A drone's rear leg telescopes on landing. This is its sliding member, between the rubber foot and a gas spring. Heights are along the leg from the ground, with the leg fully out.

- Two PTFE-lined bushes guide it. Both have a 10 mm bore and are 10 mm long; they start at 58 and 116 mm.
- The gas spring's rod ends at 131 mm, with an M4 stud 5 mm long pointing down.
- The foot is a rubber cap for an 8 mm rod. It is 14 mm across, its top is at 14 mm and its pocket's floor at 5 mm.
- Stroke: 38 mm upwards.
- Worst landing: 340 N along the leg and 170 N across it at the ground.
- Grit, wet grass, -10 to 45 °C.
- Quantity: 20 a year.

Bending at the lower bush decides the section. With the leg out, 170 N at 58 mm is 9.9 N m. A solid 9.95 mm bar has a modulus of 97 mm³, so the stress is about 102 MPa, well within 7075-T6. A solid bar also gives the thread its metal.

The bar is turned, ground to 9.90 mm, and hard anodised 0.05 mm thick, because grit will ride on it. Half of that layer grows outward, so the finished bar measures 9.95 mm, for 0.05 mm of play in the bushes. The thread is plugged in the bath, or the stud would no longer go in.

It runs from 5 to 131 mm. The upper end stands 5 mm above the upper bush, so both bushes are always full. The lower 9 mm is turned down to 8 mm for the foot, whose top meets the shoulder. At full stroke the foot still stops 6 mm short of the lower bush. The upper end is tapped M4, 8 mm deep, and both ends have 0.5 mm chamfers to lead them in.

The model, in CadQuery:

```python
"""Leg plunger."""

import cadquery as cq

FOOT_H = 14
LEG_END = 285
GAS_SPRING, GAS_STUD = (12, 82, 4, 50), (4, 5)  # diameter and length of the tube, diameter of the rod, stroke; the thread at each end
LEG_PLUG = (12.1, 22)
LEG_TAP = 8
GAS_SPRING_TOP = LEG_END - LEG_PLUG[1]
PLUNGER_D, PLUNGER_TIP_D, PLUNGER = 9.95, 8, (5, GAS_SPRING_TOP - GAS_SPRING[1] - GAS_SPRING[3])  # from height to height
LEAD_IN = 0.5

plunger = (
    cq.Workplane("XY", origin=(0, 0, PLUNGER[0]))
    .circle(PLUNGER_TIP_D / 2)
    .extrude(FOOT_H - PLUNGER[0])
    .faces(">Z")
    .workplane()
    .circle(PLUNGER_D / 2)
    .extrude(PLUNGER[1] - FOOT_H)
    .faces("<Z or >Z")
    .edges()
    .chamfer(LEAD_IN)
    .faces(">Z")
    .workplane()
    .hole(GAS_STUD[0], LEG_TAP)  # M4 for the gas spring's rod
    .faces(">Z")
    .workplane()
    .hole(3.3, LEG_TAP + 2)
)

result = plunger
```
